- Tool post beside the back spindle of a lathe. It holds drills that work on the end of the bar, and rides on the spindle's saddle.
- Datum: saddle top, at its front edge, under the spindle axis.
- Four sleeves of 25.4 mm, parallel to the spindle, 95 above the saddle, at 94, 125, 156 and 187 to the side. Each has a flat from 10 to 55 behind its shoulder, for an M8 set screw.
- The spindle's nose is 140 mm in diameter and runs beside the post, ahead of the saddle's edge. Behind the edge its housing stands on the saddle and reaches 95 to the side.
- The machine's back post, a fixed tool post, stands ahead on the spindle's other side. To keep the spindle clear of it, tools at 156 and 187 must stand 35 and 115 further out than the others.
- Saddle threads: four M10, 20 and 77 behind the edge, 118 and 170 to the side.
- Drilling thrust 1,500 N, straight back. Cutting oil.
- 300 needed a year.

Thrust acts 95 above the saddle and tips the post backward. A long foot answers that: it reaches 92 behind the saddle's edge, so the front screws have a lever of 72. Even alone they would carry 1,500 × 95 / (72 × 2) = 990 N each, little for M10.

Block and foot are one iron casting. The block overhangs the saddle, with its face 78 in front of the edge, and begins 4 mm beside the spindle's nose. It is 57 deep, enough to guide a sleeve. Between the bores 5.6 mm of iron remain.

Front, sole and top are milled, and so is the foot's upper side, 20 thick, where the screw heads land. The four bores follow. From the top an M8 hole meets each bore 45 behind the face, on the sleeve's flat.

CAD program (build123d, mm):

```python
"""Opposite post, in the machine's coordinates: the brief's datum lies at (842, 620, 955); x points forward, y to the side and z up."""

import math
from dataclasses import dataclass, replace
from build123d import *

BAR_Z = 1050
LENGTH = 2450
DRAFT = 1.5
FILLET = 4
STOCK = 3
HEAVY_STOCK = 5
SADDLE_TOP = 955
SLEEVE_D = 25.4
OPPOSITE_X, OPPOSITE_BACK, OPPOSITE_YS = 920, 863, [714 + 31 * k for k in range(4)]
CUT = Mode.SUBTRACT
WAYS = {"+x": (1, 0, 0), "-x": (-1, 0, 0), "+y": (0, 1, 0), "-y": (0, -1, 0), "+z": (0, 0, 1), "-z": (0, 0, -1)}
CLEARANCE = {3: 3.4, 4: 4.5, 5: 5.5, 6: 6.6, 8: 9, 10: 11, 12: 13.5, 16: 17.5}
COUNTERBORE = {3: 6.5, 4: 8, 5: 10, 6: 11, 8: 15, 10: 18, 12: 20, 16: 26}


def point(axis, w, u, v):
    return Vector(*{"x": (w, u, v), "y": (u, w, v), "z": (u, v, w)}[axis])


def facing(way, w, u, v):
    """A place whose z points the given way."""
    return Plane(point(way[1], w, u, v), x_dir=point(way[1], 0, 1, 0), z_dir=WAYS[way]).location


def grid(us, vs):
    return [(u, v) for u in us for v in vs]


def rect(u0, u1, v0, v1, r=0):
    return [(u0, v0, r), (u1, v0, r), (u1, v1, r), (u0, v1, r)]


def rounded(corners, radii, closed):
    """Lines through the corners, joined by tangent arcs."""
    spans = []
    for k, (corner, r) in enumerate(zip(corners, radii)):
        if not r:
            spans.append((corner, None, corner))
            continue
        back, on = (corners[k - 1] - corner).normalized(), (corners[(k + 1) % len(corners)] - corner).normalized()
        half = math.acos(back.dot(on)) / 2
        reach = r / math.tan(half)
        spans.append((corner + back * reach, corner + (back + on).normalized() * (r / math.sin(half) - r), corner + on * reach))
    edges = []
    for k, (start, middle, end) in enumerate(spans):
        if middle is not None:
            edges.append(Edge.make_three_point_arc(start, middle, end))
        following = spans[(k + 1) % len(spans)][0]
        if (closed or k + 1 < len(spans)) and (following - end).length > 1e-6:
            edges.append(Edge.make_line(end, following))
    return Wire(edges)


def sketch(axis, w, corners):
    """A face through corners (u, v) or (u, v, radius)."""
    return Face(rounded([point(axis, w, *c[:2]) for c in corners], [c[2] if len(c) > 2 else 0 for c in corners], True))


def rounds(axis, w0, w1, d, spots=((0, 0),), mode=Mode.ADD):
    with Locations(*[facing("+" + axis, (w0 + w1) / 2, u, v) for u, v in spots]):
        Cylinder(d / 2, abs(w1 - w0), mode=mode)


def bores(axis, w0, w1, d, spots=((0, 0),)):
    rounds(axis, w0, w1, d, spots, CUT)


def drafted(axis, w0, w1, corners, edge=FILLET, angle=DRAFT, mode=Mode.ADD):
    """A cast body that narrows from its outline at w0 to rounded edges at w1."""
    plane = Plane(facing(("+" if w1 > w0 else "-") + axis, w0, 0, 0))
    body = Solid.extrude(sketch(axis, w0, corners), point(axis, w1 - w0, 0, 0))
    if angle:
        body = body.draft(body.faces().filter_by(plane, reverse=True), plane, angle)
    if edge:
        body = body.fillet(edge, body.faces().sort_by(Axis(plane.location))[-1].edges())
    add(body, mode=mode)


@dataclass
class Cut:
    """What a cutter takes off a casting from one side, down to a floor: the whole face, or an outline less its islands."""
    way: str
    floor: float
    outline: list = None
    islands: tuple = ()


def machine(*cuts):
    with BuildPart() as chips:
        for cut in cuts:
            area = sketch(cut.way[1], cut.floor, cut.outline or rect(-LENGTH, LENGTH, -LENGTH, LENGTH))
            for island in cut.islands:
                area -= sketch(cut.way[1], cut.floor, island)
            extrude(area, amount=LENGTH, dir=WAYS[cut.way])
    add(chips.part, mode=CUT)


@dataclass
class Screws:
    head: str
    d: int
    length: int
    grip: float
    places: list
    sunk: float = 0

    def at(self, *frames):
        return replace(self, places=[frame * place for frame in frames for place in self.places])


def caps(d, length, grip, way, w, spots, sunk=0):
    return Screws("Cap", d, length, grip, [facing(way, w, u, v) for u, v in spots], sunk)


def sink(screws, d, top, bottom, mode=CUT):
    with Locations(*[place * Pos(0, 0, (top + bottom) / 2) for place in screws.places]):
        Cylinder(d / 2, top - bottom, mode=mode)


def drill(*patterns):
    for screws in patterns:
        sink(screws, CLEARANCE[screws.d], 0, -screws.grip)
        if screws.sunk:
            sink(screws, COUNTERBORE[screws.d], screws.sunk, 0)


OPPOSITE_SCREWS = caps(10, 35, 20, "+z", SADDLE_TOP + 20, grid((765, 822), (738, 790)))
OPPOSITE_FOOT = Cut("+z", SADDLE_TOP + 20, rect(700, 833, 680, 850, 10.5))


def opposite_post_casting():
    face, sole, top = OPPOSITE_X + STOCK, SADDLE_TOP - HEAVY_STOCK, 1080 + HEAVY_STOCK
    with BuildPart() as casting:
        drafted("x", face, OPPOSITE_BACK, rect(694, 828, sole, top, 8))
        drafted("x", face, 750, rect(722, 808, sole, SADDLE_TOP + 20 + HEAVY_STOCK, 8), angle=1)
    return casting.part


# Four stations for sleeves of 25.4 beside the back spindle; the outer two are for tools that stand 35 and 115 further out, which keep the spindle clear of the back post
with BuildPart() as piece:
    add(opposite_post_casting())
    machine(Cut("+x", OPPOSITE_X), Cut("-z", SADDLE_TOP), Cut("+z", 1080), OPPOSITE_FOOT)
    bores("x", OPPOSITE_BACK, OPPOSITE_X, SLEEVE_D, grid(OPPOSITE_YS, (BAR_Z,)))
    bores("z", BAR_Z, 1080, 8, grid((OPPOSITE_X - 45,), OPPOSITE_YS))
    drill(OPPOSITE_SCREWS)

result = piece.part
```
